- Stiffens the edge of a trumpet's bell and gives it a blunt, safe rim.
- The bell is brass, 0.46 mm thick. Its edge is rolled three quarters of the way round this part and then soldered to it.
- The finished rim must be 123 mm over all, and its bead no thicker than 3.5 mm.
- The trumpet may be laid on its rim: 13 N at one point.
- Not seen once fitted.
- Should expand with the bell and not corrode against it.
- 20 a year.

The edge needs bending stiffness in a small bead. A round wire gives that and is also what sheet rolls round most easily. At 2 mm its second moment is 0.79 mm⁴, against 0.02 mm⁴ for a 3 mm strip of the bell's own sheet.

With 0.46 mm of sheet on both sides and a little play, the bead comes to 3 mm, inside the 3.5 mm allowed. The wire's centreline then has to be a circle 120 mm across for the rim to measure 123 mm.

C260 brass matches the bell in expansion and corrosion, and takes solder well. The wire is rolled to a full hoop from about 377 mm of stock. It is left without lacquer, which would keep the solder off.

CAD program (CadQuery, mm):

```python
"""Rim wire."""

import cadquery as cq

SEAT_D = 12.8  # bore of the bell's tail, in which the 12.7 mm tube of its bow is soldered
BELL_D = 123
BELL_L = 427.5
BELL_WALL = 0.46
BELL_TAIL, BELL_FLARE = SEAT_D / 2, 0.55  # inside radius at the tail; exponent of the horn curve
WIRE_D = 2
CURL_R = 1.03
RIM_R = BELL_D / 2 - BELL_WALL - CURL_R  # to the middle of the rim wire
BELL_MOUTH = RIM_R - 0.35
BELL_CREST = BELL_L / ((BELL_MOUTH / BELL_TAIL) ** (1 / BELL_FLARE) - 1)


def bell_point(z, out=0):
    """(radius, z) on the horn curve at z from the tail, moved `out` from the inside face."""
    left = BELL_L + BELL_CREST - z
    r = BELL_MOUTH * (BELL_CREST / left) ** BELL_FLARE
    slope = BELL_FLARE * r / left
    return cq.Vector(r, z) + cq.Vector(1, -slope).normalized() * out


WIRE_AT = bell_point(BELL_L, BELL_WALL + CURL_R)

wire = (
    cq.Workplane("XZ")
    .moveTo(WIRE_AT.x, 0)
    .circle(WIRE_D / 2)
    .revolve(360, (0, 0, 0), (0, 1, 0))
)

result = wire
```
